- An infrared range finder looks out through a dark pane. Light from its sender that reflects off the pane must not reach its receiver.
- Datum: the middle of the range finder's front face, which is upright and 14 mm high there.
- Two lenses of 9 mm lie side by side, their centres 6 mm left and right of the datum. Neither may be covered.
- The pane's inner face leans 20° from upright, nearer at the top. It is 5.9 mm ahead of the datum at mid-height.
- The tower that holds the pane is lowered over the range finder afterwards. Its position varies by some tenths of a millimetre, and it must not strain the sensor.
- Indoors of the housing, dry; vibration from driving. 500 a year.

The lenses leave 3 mm between their edges, so the wall between them is 3 mm thick. It has to close a gap that varies and press on the sensor only lightly, which points to soft, black, closed-cell EPDM foam.

In side view it is a wedge, 14 mm high like the sensor's face. The gap to the pane is 8.5 mm at the bottom and 3.4 mm at the top. I add 2 mm throughout, so the piece is 10.5 mm long below and 5.4 mm above. The foam is squeezed by 2 mm along its whole edge, more than the pane's position can vary.

It is laser cut from 3 mm sheet, so the sheet's thickness gives the one width that matters. The corners are rounded by 0.5 mm. The straight edge is bonded to the sensor, and the slanting one presses on the pane unbonded.

CAD program (CadQuery, mm):

```python
"""Light barrier. Keeps the sender's reflection in the pane out of the receiver. As cut, x from the range finder's face."""

import math
import cadquery as cq

TOWER_BROW = 422
TOWER_KNEE = 443
TOWER_SLOPE = 20
WINDOW_T = 3
CARRIER_Y = 410
LONG_STANDOFF = 8
RANGER_Z = 396
RANGER_BODY = (26, 14, 12)
BARRIER_T, BARRIER_R, BARRIER_SQUEEZE = 3, 0.5, 2  # black foam from between the front range finder's lenses to the pane


def slope(angle):
    return math.tan(math.radians(angle))


def tower_front(z):
    return TOWER_BROW + (TOWER_KNEE - z) * slope(TOWER_SLOPE)


RANGER_Y = CARRIER_Y + LONG_STANDOFF
RANGER_FACE = RANGER_Y + RANGER_BODY[2]

half = RANGER_BODY[1] / 2
pane = tower_front(RANGER_Z) - WINDOW_T / math.cos(math.radians(TOWER_SLOPE))
reach, lean = pane - RANGER_FACE + BARRIER_SQUEEZE, half * slope(TOWER_SLOPE)
barrier = (
    cq.Workplane("XY")
    .polyline([(0, -half), (reach + lean, -half), (reach - lean, half), (0, half)])
    .close()
    .extrude(BARRIER_T)
    .edges("|Z")
    .fillet(BARRIER_R)
)

result = barrier
```
